Twelve lugs in each robot, 2,400 a year, join its thin plastic covers to flat metal plates. Measure from the cover's inside face and from the plate. The screw, M4, stands 22 mm in from the cover. Eight lugs sit on top of a plate, and their screws come down from above on a long driver, through the lug into the plate. Four hang under a plate, and their screws come through the plate and need a metal thread in the lug, 8 mm long.

The covers are curved to an inside radius of 268.5 or 276.5 mm. Near the hanging lugs the cover also curls inward over the last 15 mm before the plate, by 5.4 mm at the plate. A shopper's push of 100 N may land on one lug. One shape should serve all twelve.

At 2,400 a year a small injection mould pays, and ABS bonds well to ABS covers. The lug is an angle with 3 mm walls, 24 mm wide: a foot on the plate and a back against the cover, joined by a 3 mm web.

The corner between foot and back is cut away, 12 mm along and 15 mm up, so the same lug clears the inward curl. The back is still bonded from 15 to 36 mm, about 500 mm², and 100 N gives 0.2 MPa on the adhesive. Its draft leaves a gap that grows from nothing at 15 mm to 0.2 mm at 36 mm, so the adhesive must be one that fills gaps, such as methacrylate. The back follows the 268.5 mm radius; across 24 mm the other radius differs by less than 0.01 mm.

A 10 mm boss, 12 mm high, surrounds the screw. Its 5.08 mm hole either passes an M4 screw or takes a heat-set insert. The space above the boss is open for the driver. Walls have 0.6° of draft, and the roots at web and boss are rounded by 1.5 mm.

The part in FreeCAD (millimetres):

```python
"""Cover lug. Bonded inside a cover at x = 0; its seat, z = 0, is screwed to a plate.

In a skirt, a lower cover, it stands on the bottom plate. In a band, an upper cover, it hangs under the deck, and z points down.
"""

import math
import FreeCAD as App
import Part
from FreeCAD import Vector

INSERT_HOLE = {3: 4, 4: 5.08}  # mouths of the heat-set inserts' holes
WALL = 3
CROWN = 8  # the base covers' heaviest sheet: a formed crown may stay so thick, and it grows outward
DRAFT = 0.6  # of moulded pieces
BASE_R = 279.5
SKIRT_INSET = CROWN  # the band passes over the skirt's crown
LUG_W, LUG_L, LUG_H, LUG_SCREW, LUG_RELIEF, LUG_BOSS, LUG_ROOT = 24, 30, 36, 22, (12, 15), (10, 12), 1.5


def tan(degrees):
    return math.tan(math.radians(degrees))


def across(points):
    """A profile of (x, z) points, extruded over the lug's width."""
    corners = [Vector(x, -LUG_W / 2, z) for x, z in points]
    return Part.Face(Part.makePolygon(corners + corners[:1])).extrude(Vector(0, LUG_W, 0))


def plan(z):
    """The web's outline at height z: the boss, the rib and the roots between them, with draft."""
    inset = z * tan(DRAFT)
    boss, rib, root = LUG_BOSS[0] / 2 - inset, WALL / 2 - inset, LUG_ROOT + inset
    reach, y = LUG_BOSS[0] / 2 + LUG_ROOT, WALL / 2 + LUG_ROOT  # of the roots' centres
    angle = math.asin(y / reach)
    x = reach * math.cos(angle) - LUG_SCREW
    middle = math.radians(225) + angle / 2
    end = Vector(0, rib, z)
    a = Vector(x, rib, z)
    b = Vector(x + root * math.cos(middle), y + root * math.sin(middle), z)
    c = Vector(boss * math.cos(angle) - LUG_SCREW, boss * math.sin(angle), z)
    end2, a2, b2, c2 = [Vector(p.x, -p.y, z) for p in (end, a, b, c)]
    return Part.Wire([
        Part.LineSegment(end, a).toShape(),
        Part.Arc(a, b, c).toShape(),
        Part.Arc(c, Vector(-LUG_SCREW - boss, 0, z), c2).toShape(),
        Part.Arc(c2, b2, a2).toShape(),
        Part.LineSegment(a2, end2).toShape(),
        Part.LineSegment(end2, end).toShape(),
    ])


r, (foot, heel) = BASE_R - SKIRT_INSET - WALL, LUG_RELIEF
lean, toe = (LUG_H - heel) * tan(DRAFT), LUG_BOSS[0] / 2 - LUG_SCREW
knees = [(-WALL, heel + 1), (-foot - 1.5, WALL)]

# with the screw's boss
web = Part.makeLoft([plan(0), plan(LUG_H)], True, True)
web = web.common(across([(-LUG_L, 1), (-foot, 1), (-1, heel), (-1, LUG_H - WALL), (toe, LUG_BOSS[1]), (-LUG_L, LUG_BOSS[1])]))

side = across([(-LUG_L, 0), (-foot, 0), (0, heel), (0, LUG_H), (2 * lean - WALL, LUG_H), *knees, (-LUG_L, WALL)])
side = side.makeFillet(WALL, [
    e for e in side.Edges
    if any(e.CenterOfMass.distanceToPoint(Vector(x, 0, z)) < 0.01 for x, z in knees)
])

# round the roots, where the web meets the side
lug = side.fuse(web)
roots = []
for e in lug.Edges:
    middle = Part.Vertex(e.valueAt((e.FirstParameter + e.LastParameter) / 2))
    if all(middle.distToShape(s)[0] < 0.001 for s in (side, web)):
        roots.append(e)
lug = lug.makeFillet(LUG_ROOT, roots)

# the back follows the cover
centre = Vector(heel * tan(DRAFT) - r, 0, 0)
back = Part.makeCone(r, r - LUG_H * tan(DRAFT), LUG_H, centre)
back = back.rotated(centre, Vector(0, 0, 1), 180)  # keeps the seam off the lug
low, high = LUG_W / 2, LUG_W / 2 - LUG_H * tan(DRAFT)
x = -1.5 * LUG_L
flanks = Part.Face(Part.makePolygon([
    Vector(x, -low, 0), Vector(x, low, 0), Vector(x, high, LUG_H), Vector(x, -high, LUG_H), Vector(x, -low, 0),
])).extrude(Vector(3 * LUG_L, 0, 0))
lug = lug.common(back).common(flanks)

# a band's lug takes an M4 heat-set insert; a skirt's screw passes through
hole = INSERT_HOLE[4] / 2
lug = lug.cut(Part.makeCone(hole, hole - LUG_BOSS[1] * tan(DRAFT), LUG_BOSS[1], Vector(-LUG_SCREW, 0, 0)))

result = lug
Part.show(result)
```
